- Stops a tensioner block from sliding back out of its groove on a prosthetic hand's forearm when its lines are slack. In use the lines pull the block away, so only knocks load it.
- Datum: the block's rear face and the groove's floor.
- Groove: 20.9 wide at the floor, 17.4 at the lips, 3 deep; it ends about 21 behind the block.
- Under each lip is a pocket 2 high from the floor. It is 0.8 deeper than the groove's side from 3.7 to 4.9 behind the block, with 35° slopes at both ends.
- A screwdriver must reach the middle screw, whose axis is 6.5 above the floor.
- In and out by thumb, no tools.
- 20 a year, up to 40 °C.

With only knocks to resist, a flat spring clip will do. It is 2.8 mm thick, so it lies below the groove's lips. Its base fits the groove's sloped sides, so it slides in from the rear and can't lift out.

Two outer prongs, 17.6 mm long and 1.6 mm thick, carry barbs that reach 0.6 mm into the pockets. Bending them in strains the root by about 1.5 × 1.6 × 0.6 / 12.7² = 0.9 %, low enough for PLA. The barbs have 35° ramps at both ends, so a thumb can push the clip in and pull it out again.

A middle prong carries the thumb grip. It rises only 1.5 mm, which leaves 2.2 mm up to the middle screw's axis, enough for a driver with a 4 mm shank. The cross bar is 23 mm wide, more than the groove, and stays outside at the rear edge.

The clip is printed solid and flat, so the prongs bend along the strands.

The model, in CadQuery:

```python
"""Retention clip. Origin: on the groove's floor, where the prongs meet the block."""

from math import radians, tan
import cadquery as cq

PLAY = 0.2
DOVETAIL_W, DOVETAIL_H, DOVETAIL_ANGLE = 17.4, 3, 60
CLIP_L, CLIP_BAR_W, CLIP_BAR_L, CLIP_T = 21.2, 23, 2.4, 2.8
CLIP_BASE, CLIP_GAP, CLIP_GRIP_W, CLIP_GRIP_H = 3.6, 5.3, 3.2, 1.5  # the grip stays under a driver in the middle screw
CLIP_BARB, CLIP_BARB_L, CLIP_BARB_H = 0.6, 8.6, 1.8
CLIP_RAMP = 35  # on both ends of a barb, so that a thumb pushes the clip in and out


def dovetail(y, wider, high):
    """The dovetail's section at y, standing on z = 0, so much wider on each side than the groove."""
    lean = 1 / tan(radians(DOVETAIL_ANGLE))
    foot = DOVETAIL_W / 2 + DOVETAIL_H * lean + wider
    return (
        cq.Workplane("XZ", origin=(0, y, 0))
        .polyline([(-foot, 0), (foot, 0), (foot - high * lean, high), (high * lean - foot, high)])
        .close()
    )


def clip_barbs():
    """The clip's two barbs; y counts from the prongs' tips."""
    root = -2
    ramp = (CLIP_BARB - root) / tan(radians(CLIP_RAMP))
    rows = [(0, root), (-ramp, CLIP_BARB), (ramp - CLIP_BARB_L, CLIP_BARB), (-CLIP_BARB_L, root)]
    return cq.Workplane(obj=cq.Solid.makeLoft([dovetail(y, wider, CLIP_BARB_H).val() for y, wider in rows], True))


half, root = DOVETAIL_W / 2 - PLAY, CLIP_BASE - CLIP_L
bar = (
    cq.Workplane("XY", origin=(0, -CLIP_L - CLIP_BAR_L, 0))
    .box(CLIP_BAR_W, CLIP_BAR_L, CLIP_T, centered=(True, False, False))
    .edges("|Z")
    .fillet(0.7)
)
gaps = (
    cq.Workplane("XY")
    .rarray(CLIP_GRIP_W + CLIP_GAP, 1, 2, 1)
    .rect(CLIP_GAP, -2 * root)
    .extrude(CLIP_T)
    .edges("|Z")
    .fillet(1)
)
clip = (
    cq.Workplane("XY", origin=(0, -CLIP_L, 0))
    .box(2 * half, CLIP_L, CLIP_T, centered=(True, False, False))
    .union(bar)
    .union(dovetail(root, -PLAY, CLIP_T).extrude(CLIP_L + root))
    .union(clip_barbs())
    .cut(gaps)
)

# thumb grip on the middle prong
grip = (
    cq.Workplane("YZ", origin=(-CLIP_GRIP_W / 2, 0, 0))
    .polyline([(-CLIP_L - 1.5, CLIP_T), (-3.5, CLIP_T), (-6.5, CLIP_T + CLIP_GRIP_H), (root, CLIP_T + CLIP_GRIP_H)])
    .close()
    .extrude(CLIP_GRIP_W)
    .edges("|X and >Z")
    .fillet(3)
)
clip = (
    clip.union(grip)
    .edges("not |X")
    .filter(lambda e: e.Center().z > CLIP_T + 0.1)
    .fillet(0.8)
)

result = clip
```
